This spool stores the line of a mower's edge trimmer and pays it out in steps. It turns on a post inside a whirling head. Datum: the post's foot, z up, mm.

- Post: 11 across at the foot, 11.5 at its root.
- Below, the head's cap bears at z 0, but from radius 8 to 20 it is hollow, 5.5 deep. Above, a fixed washer, 16 across, has its underside at z 17.3.
- The head's wall leaves a radius of 24.6 at the spool's lower end and 24.3 at z 15.
- Line: 3 m of 1.6 nylon. Both ends leave at z 6, each pulling with 3.5 N.
- A pawl lies above z 18.3. Its two teeth reach down to z 15.4 and catch the spool in turn at a radius of 17.5. Each stop and start should free about 9 mm of line.
- 7,500 rpm, wet grass and grit.
- Owners swap it by hand.
- 60,000 a year, and more as spares.

Three metres of 1.6 mm line are 6,030 mm³. A drum of radius 9.2 mm with 10.8 mm between its flanges holds that within a radius of 18 mm, at 74 per cent fill. The lower flange reaches 23.7 mm and the upper one 23.5 mm, at least 5.5 mm past the winding. Flanges of 22 mm would leave gaps of 2.6 mm below and 2.3 mm above to the head's wall, and a slack turn of the 1.6 mm line could slip through and jam the spool. As it is, the gaps stay under 1.5 mm even with the spool hard to one side.

If nothing held the middle of the line, the last turns could slip and be flung out. Two 2 mm holes, 8 mm apart, therefore go through the lower flange at radius 11 mm. The line passes down one and up the other, and its loop turns in the cap's hollow.

The line comes off at a mean radius of 13.6 mm, so a ninth of a turn frees 9.5 mm of line, close to the 9 mm asked. Nine lugs therefore stand on the upper flange at radius 17.5 mm and reach z 17.9, just under the pawl.

Two ends pulling 3.5 N at 18 mm load one lug with about 7 N. Each lug is 2.4 × 2.2 mm and 2.9 mm high, so its root sees 11 MPa under this steady pull, with the load at its tip. The catch is harder: the spool runs free for about 20 degrees before a tooth stops it, and that blow can load the lug several times as much. The lugs' roots therefore have a radius of 0.3 mm, which ends 0.1 mm below the pawl's teeth. A trial must show that the lugs last until the line is used up.

A 12 mm bore runs loosely on the post, so grit doesn't jam it. A raised collar ends 0.2 mm below the washer and keeps the spool from lifting. Plain nylon is tough and slides well. But nylon 6 grows by about 2.5 per cent when soaked. Over the spool's height of 16.9 mm that is 0.4 mm, all the end play there is, so the spool could bind in wet grass. It is therefore moulded in nylon 12, which grows by about 0.1 mm at most and leaves 0.3 mm of play. Two side slides in the mould form the drum, and the pins for the two holes shut on one of them.

The model, in CadQuery:

```python
"""Spool, moulded in nylon 12. The post's foot, the brief's z 0, is at z = 60 here."""

import cadquery as cq

POST_D = 11
POST_LOW = 60
PAWL_KEEPER = (11.3, 16, 0.8)
SPOOL_R = (23.7, 23.5)  # lower and upper flange; the line can't slip between them and the head's wall
SPOOL_TOP = 75
SPOOL_LUGS = 9
SPOOL_LUG = (2.4, 2.2)
SPOOL_LUG_R = 17.5
SPOOL_PHASE = 177.6
SPOOL_LUG_ROOT = 0.3  # it ends below the pawl's teeth
LINE_HOLES = [(10.25, -4), (10.25, 4)]  # they hold the middle of the line
LINE_HOLE_D = 2
PAWL_LOW = 78.3

KEEPER_Z = PAWL_LOW - 0.2 - PAWL_KEEPER[2]

low, bore, (low_r, top_r) = POST_LOW + 0.2, POST_D / 2 + 0.5, SPOOL_R

spool = (
    cq.Workplane("XZ")
    .polyline([
        (bore, low),
        (low_r, low),
        (low_r, low + 1.6),
        (9.2, low + 2),
        (9.2, SPOOL_TOP - 2),
        (top_r, SPOOL_TOP - 1.6),
        (top_r, SPOOL_TOP),
        (8.6, SPOOL_TOP),
        (8.5, KEEPER_Z - 0.2),
        (bore + 0.2, KEEPER_Z - 0.2),
    ])
    .close()
    .revolve(360, (0, 0), (0, 1))
)

lugs = (
    cq.Workplane("XY", origin=(0, 0, SPOOL_TOP))
    .polarArray(SPOOL_LUG_R, SPOOL_PHASE, 360, SPOOL_LUGS)
    .rect(*SPOOL_LUG)
    .extrude(PAWL_LOW - 0.4 - SPOOL_TOP)
)
spool = spool.union(lugs)

spool = (
    spool.edges()
    .filter(lambda e: e.Length() < 3 and all(abs(p.z - SPOOL_TOP) < 0.01 for p in (e.startPoint(), e.endPoint())))
    .fillet(SPOOL_LUG_ROOT)
)

line_holes = (
    cq.Workplane("XY", origin=(0, 0, low - 1))
    .pushPoints(LINE_HOLES)
    .circle(LINE_HOLE_D / 2)
    .extrude(4)
)

result = spool.cut(line_holes)
```
